Fixed contact of one pole in a 30 A, 480 V knife switch.

- Link: the jaw stands on a copper strip 14 mm wide, over a 4.1 mm hole. The strip's top face and this hole are the datum.
- Blade: copper, 12 mm deep and 2.28 mm thick. It swings down into the jaw about a pivot 45 mm from the hole. Closed, it lies parallel to the link with its centreline 16.1 mm above it.
- With the blade raised 40°, at least 12 mm of air must separate it from the jaw.
- An arc burns between the two at each opening under load.
- Room: side plates 15 mm apart; a wall 8.5 mm from the hole on the pivot's side.
- If the contact welds, the mechanism pulls the jaw up with (150 N × 100 mm + 5.9 N·m) / 61 mm × 30 / 45 = 230 N.
- 9,000 a year.

Two leaves of 0.76 mm phosphor bronze grip the blade and are their own spring. The U is blanked, formed on a multi-slide and silver plated.

Each leaf is set 0.65 mm inside the blade's face. We estimate 14 N a leaf, still to be tested. The leaves are 14 mm wide and carry 30 / 21.3 = 1.4 A/mm².

They touch the blade 17.1 mm above the link, then flare at 18° for another 5.5 mm. The flare opens to 4.5 mm and leads in a blade that comes 1.1 mm off centre. It also gives the arc a place to burn beyond the contact face. Taller tips would eat into the open gap, which is 13.4 mm at 40°.

The U is riveted down in the middle of its base. If a contact welds, each leaf pulls 115 N at 3.1 mm from the rivet's head: 115 × 3.1 / 1.35 = 264 MPa, which spring-temper strip holds.

The model, in CadQuery:

```python
"""Jaw. Riveted on the link right under the contact. The leaves are their own spring, and the arc roots on their tips, beyond the contact."""

import cadquery as cq

RIVET_HOLE = 4.1
DECK = 15
BAR_W = 14
BAR_T = 1.9
BAR_TOP = DECK + BAR_T
PIVOT_Z = 33
BLADE_T = 2.28
LEAF_T = 0.76
JAW_W = 14
JAW_BITE = 0.65


def strip(corners, t, radius, width):
    """A bent strip along X, from the corners of its middle line in YZ and its inner radius."""
    points = [cq.Vector(y, z) for y, z in corners]
    normals = [cq.Vector(0, 0, 1).cross(b - a).normalized() for a, b in zip(points, points[1:])]
    mitres = [
        (n + m) * (t / 2 / (1 + n.dot(m)))
        for n, m in zip(normals[:1] + normals, normals + normals[-1:])
    ]
    left = [p + m for p, m in zip(points, mitres)]
    right = [p - m for p, m in zip(points, mitres)]

    body = (
        cq.Workplane("YZ")
        .workplane(offset=-width / 2)
        .polyline([(p.x, p.y) for p in left + right[::-1]])
        .close()
        .extrude(width)
    )
    for i in range(1, len(points) - 1):
        turns_left = normals[i - 1].cross(normals[i]).z > 0
        inner, outer = (left[i], right[i]) if turns_left else (right[i], left[i])
        for p, r in ((inner, radius), (outer, radius + t)):
            body = body.edges("|X").edges(cq.selectors.NearestToPointSelector((0, p.x, p.y))).fillet(r)
    return body


def both_leaves(corners):
    return [(-x, y) for x, y in reversed(corners)] + corners


t, grip = LEAF_T / 2, PIVOT_Z + 1 - BAR_TOP
jaw = strip(
    both_leaves([(BAR_W / 2 - t, t), (BLADE_T / 2 - JAW_BITE + t - 0.1, grip), (2.6, grip + 5.5)]),
    LEAF_T,
    2 * LEAF_T,
    JAW_W,
)
jaw = jaw.cut(cq.Workplane("XY").circle(RIVET_HOLE / 2).extrude(LEAF_T))

result = jaw
```
